- Shuts each end of a servo rotor's magnet rows, and gives the balancer somewhere to add weight. Two to a motor, 10,000 a year.
- Datum: the core's end face, z = 0, with +z away from the core.
- Shaft: seat 25.04 mm diameter. At one end of the core a shaft collar, 31 mm across, stands at z = 3 and must touch the plate.
- Magnets reach a 48 mm circle and end 0.1 mm from the plate's face.
- A glass-fibre tape, 0.3 mm thick, is wound over the magnets and must run out onto the plate without a step. A ring 4 mm long and 0.97 mm thick, with 0.03 mm for adhesive, traps its edge. Nothing may exceed 48.6 mm.
- The bearing housing begins at z = 11.
- 4,700 rpm, 100 °C.

Magnet ends lie 0.1 mm from this plate, so it must not be magnetic: steel would short their flux. Aluminium 6061-T6 also adds little inertia. A plain round shape at this number is turned from bar.

The disc is 3 mm thick, to fill the space between core and collar. Its edge starts at 48 mm, level with the magnets, and slopes down to a 46 mm lip. The tape follows that slope, and the ring on top of it ends level with the tape over the magnets, at 48.6 mm.

The lip is 5 mm long, which takes the 4 mm ring and ends 3 mm short of the bearing housing. Inside, its 39 mm bore forms a pocket for balancing putty; spinning presses the putty outward against the lip.

The bore is 24.97 mm, a 0.07 mm shrink fit. Heating by 80 K loosens it by about 0.02 mm.

CAD program (OpenSCAD, mm):

```openscad
// End plate. Shuts the magnet row; its lip carries the bandage's edge outside and the balancing putty inside.

$fn = 96;

rotor_d = 48;
end_plate_t = 3;
end_plate_bore = 24.97;
end_lip_d = 46;
end_lip_bore = 39;
end_lip_l = 5;

// Half sections as [radius, z]: the outside runs down, the inside runs back up.
end_plate_outside = [
    [end_lip_d / 2 - 0.3, end_plate_t + end_lip_l],
    [end_lip_d / 2, end_plate_t + end_lip_l - 0.3],
    [end_lip_d / 2, end_plate_t],
    [rotor_d / 2, end_plate_t / 2],
    [rotor_d / 2, 0]
];
end_plate_inside = [
    [end_plate_bore / 2, 0],
    [end_plate_bore / 2, end_plate_t - 0.4],
    [end_plate_bore / 2 + 0.4, end_plate_t],
    [end_lip_bore / 2, end_plate_t],
    [end_lip_bore / 2, end_plate_t + end_lip_l]
];

module plate() {
    rotate_extrude()
        polygon(concat(end_plate_outside, end_plate_inside));
}

plate();
```
